This part carries the jaws and plunger of a power chuck; 3,000 a year. Depths are from its front face.
- Three jaws at 120°: neck 34.96 wide; ribs 55.4 wide from 18.02 to 33.98 deep, root R1.5, reaching radius 106. Behind them a hook, 24 wide at its root, reaches radius 75, and is 38 deep at radius 65. Sprung 8 mm ball under each jaw at radius 93.
- Plunger: diameter 129.94, front stop at 30 deep. Plunger and ring are 43 long, travel 16 back and may end 3 inside the back plate.
- Back plate: disc 169.99 x 20, its front 5 let into the body; three M6 on 150.
- Six M12 cap screws from the front on 133.4, 15° either side of the lines midway between the jaws.
- Cover: flange 81.9 x 8, sleeve 55.7; three M5 on 69.

Each jaw grips with 28.7 kN, 20 ahead of the face. Speed 4,500 rpm, in coolant. Users fix work stops to the face and lift 24 kg by one eye.

The jaws try to tip out of their ways under 28.7 kN, so I take a 42CrMo4 forging, tempered first, then turned and milled, then nitrided and ground, so that no quench moves the guideways.

The length adds up from the travel: 30 + 43 + 16 − 3 + 5 = 91. A diameter of 210 carries the ribs almost to their ends and leaves 20 of wall round the 170 recess.

The T guideways are 35 and 56 wide and run out at both ends for the cutter. Bevels of 1.6 clear the jaws' R1.5 roots, and pockets in the bore wall clear the hooks' roots.

The mounting holes reach in to radius 60.2 and the bore is at 65, so they break into it; they are drilled first. Their counterbores, 13.5 deep, sink the 12 mm heads. A relief at the bore's floor lets the grinding wheel run out.

Six M8 threads take work stops. The M10 eye hole unbalances the body by about 1,200 g mm, which is balanced out.

CAD program (build123d, mm):

```python
"""Body."""

from math import cos, radians, sin, tan
from build123d import *

PLAY = 0.04  # ground sliding fits
EDGE = 0.5
CHAMFER = 1
PITCH = {5: 0.8, 6: 1, 8: 1.25, 10: 1.5, 12: 1.75, 60: 2}
JAW_ANGLES = (0, 120, 240)
BETWEEN_JAWS = [a + 60 for a in JAW_ANGLES]
PAIRS = [a + side for a in BETWEEN_JAWS for side in (-15, 15)]
BODY_D, BODY_L = 210, 91
RIM_W, RIM_L = 2, 3.5  # bevel round the face
RECESS_D, RECESS_L = 170, 5  # power chuck 8 in, H6
MOUNT_CIRCLE, MOUNT_CBORE, MOUNT_SINK = 133.4, 20, 13.5  # six M12, ISO 702-1 A2-6
M12_CLEAR = 13
FACE_RINGS, FACE_RING_DEPTH = (99, 165), 0.6
FACE_CIRCLE, FACE_M = 183, 8
EYE_Z, EYE_M = -44, 10
FACE_TAP, EYE_TAP = 14, 18
BORE_D, BORE_Z = 130, -30  # plunger bore, open to the mounting holes, and its floor
BORE_RELIEF = 3  # run-out for the wheel
WAY_W, RIB_W, RIB_Z, FLOOR_Z = 35, 56, -18, -34  # T guideway
WAY_BEVEL = 1.6
NOOK_X, NOOK_R, NOOK_W, NOOK_Z = 76, 8, 33, -40  # room for the hook's root
MARK_X, MARK_L, MARK_DEPTH = 89, 6, 0.3  # stroke marks
SEAT_Z = RECESS_L - BODY_L
STROKE, SLOPE = 16, 13
RATIO = tan(radians(SLOPE))
JAW_STROKE = STROKE * RATIO
SOLE_Z = FLOOR_Z + PLAY / 2
SOLE_RELIEF = 0.5
COVER_D = 82
COVER_CIRCLE = 69
COVER_M = 5
COVER_T = 8
SLEEVE_BORE = 56
COVER_TAP = 7
STEADY_NEST = 0.87
STEADY_X, STEADY_BALL, STEADY_HOLE = 93, 8, 8.2
STEADY_SPRING = {"wire": 1.4, "outer": 7.8, "active_coils": 4, "free_length": 12.9, "fitted_length": 12}  # the jaw rides in over the free ball
STEADY_TOP = SOLE_Z + SOLE_RELIEF - STEADY_BALL + STEADY_NEST
STEADY_Z = STEADY_TOP - STEADY_SPRING["fitted_length"]
ADAPTER_CIRCLE = 150
ADAPTER_M = 6
ADAPTER_TAP = 12
UP = (Align.CENTER, Align.CENTER, Align.MIN)
DOWN = (Align.CENTER, Align.CENTER, Align.MAX)


def on_circle(d, angles):
    return [(d / 2 * cos(radians(a)), d / 2 * sin(radians(a))) for a in angles]


def radial(angle, r, z):
    """A place whose z points away from the axis."""
    return Rot(0, 0, angle) * Pos(r, 0, z) * Rot(0, 90, 0)


def tap_drill(m, depth):
    """Diameter and depth of the core hole under a thread."""
    return round(m - PITCH[m], 1), depth + 2 * PITCH[m]


def tapped_hole(m, depth, lead_in=EDGE):
    core, drilled = tap_drill(m, depth)
    CounterSinkHole(m / 2, m / 2 + lead_in, depth, 90)
    Cylinder(core / 2, drilled, align=DOWN, mode=Mode.SUBTRACT)


def rims(part, d):
    """The round edges of one diameter, rear first."""
    return part.edges().filter_by(GeomType.CIRCLE).filter_by(lambda e: abs(2 * e.radius - d) < 1e-4).sort_by(Axis.Z)


with BuildPart() as body:
    with BuildSketch(Plane.XZ):
        Polygon((0, 0), (0, -BODY_L), (BODY_D / 2, -BODY_L), (BODY_D / 2, -RIM_L), (BODY_D / 2 - RIM_W, 0), align=None)
        with Locations([(d / 2, 0) for d in FACE_RINGS]):
            RegularPolygon(FACE_RING_DEPTH, 4, mode=Mode.SUBTRACT)
    revolve(axis=Axis.Z)
    CounterBoreHole(SLEEVE_BORE / 2, COVER_D / 2, COVER_T)
    with Locations(Pos(0, 0, -BODY_L) * Rot(180, 0, 0)):
        CounterBoreHole(BORE_D / 2, RECESS_D / 2, RECESS_L, BODY_L + BORE_Z)
    with Locations((0, 0, BORE_Z)):
        Cylinder(BORE_D / 2 + EDGE, BORE_RELIEF, align=DOWN, mode=Mode.SUBTRACT)
    chamfer([rims(body, BODY_D)[0], rims(body, BORE_D)[0]], CHAMFER)
    chamfer([rims(body, RECESS_D)[0], rims(body, SLEEVE_BORE)[-1]], EDGE)
    # Guideways
    with BuildSketch(*[Plane.YZ.rotated((0, 0, a)) for a in JAW_ANGLES]):
        Rectangle(WAY_W, -RIB_Z, align=DOWN[1:])
        with Locations((0, RIB_Z)):
            Rectangle(RIB_W, RIB_Z - FLOOR_Z, align=DOWN[1:])
            Trapezoid(WAY_W + 2 * WAY_BEVEL, WAY_BEVEL, 45, align=UP[1:])
    extrude(amount=BODY_D, mode=Mode.SUBTRACT)
    with BuildSketch(Plane.XY.offset(NOOK_Z)):
        with PolarLocations(NOOK_X, len(JAW_ANGLES)):
            RectangleRounded(NOOK_W, NOOK_W, NOOK_R, align=(Align.MAX, Align.CENTER))
    extrude(amount=FLOOR_Z - NOOK_Z, mode=Mode.SUBTRACT)
    with Locations((0, 0, STEADY_Z)), PolarLocations(STEADY_X, len(JAW_ANGLES)):
        Cylinder(STEADY_HOLE / 2, FLOOR_Z - STEADY_Z, align=UP, mode=Mode.SUBTRACT)
    # Marks for the two ends of the stroke
    with BuildSketch(Plane.XZ.rotated((0, 0, JAW_ANGLES[2]))):
        with Locations((MARK_X, 0), (MARK_X - JAW_STROKE, 0)):
            RegularPolygon(MARK_DEPTH, 4)
    extrude(amount=-WAY_W / 2 - MARK_L, mode=Mode.SUBTRACT)
    # Mounting holes, and threads for work stops, cover, adapter and lifting eye
    with Locations(on_circle(MOUNT_CIRCLE, PAIRS)):
        CounterSinkHole(MOUNT_CBORE / 2, MOUNT_CBORE / 2 + CHAMFER, MOUNT_SINK, 90)
        Hole(M12_CLEAR / 2)
    with Locations(on_circle(FACE_CIRCLE, PAIRS)):
        tapped_hole(FACE_M, FACE_TAP, CHAMFER)
    with Locations((0, 0, -COVER_T)), Locations(on_circle(COVER_CIRCLE, BETWEEN_JAWS)):
        tapped_hole(COVER_M, COVER_TAP)
    with Locations(Pos(0, 0, SEAT_Z) * Rot(180, 0, 0)), Locations(on_circle(ADAPTER_CIRCLE, BETWEEN_JAWS)):
        tapped_hole(ADAPTER_M, ADAPTER_TAP)
    with Locations(radial(BETWEEN_JAWS[0], BODY_D / 2, EYE_Z)):
        tapped_hole(EYE_M, EYE_TAP, CHAMFER)

result = body.part
```
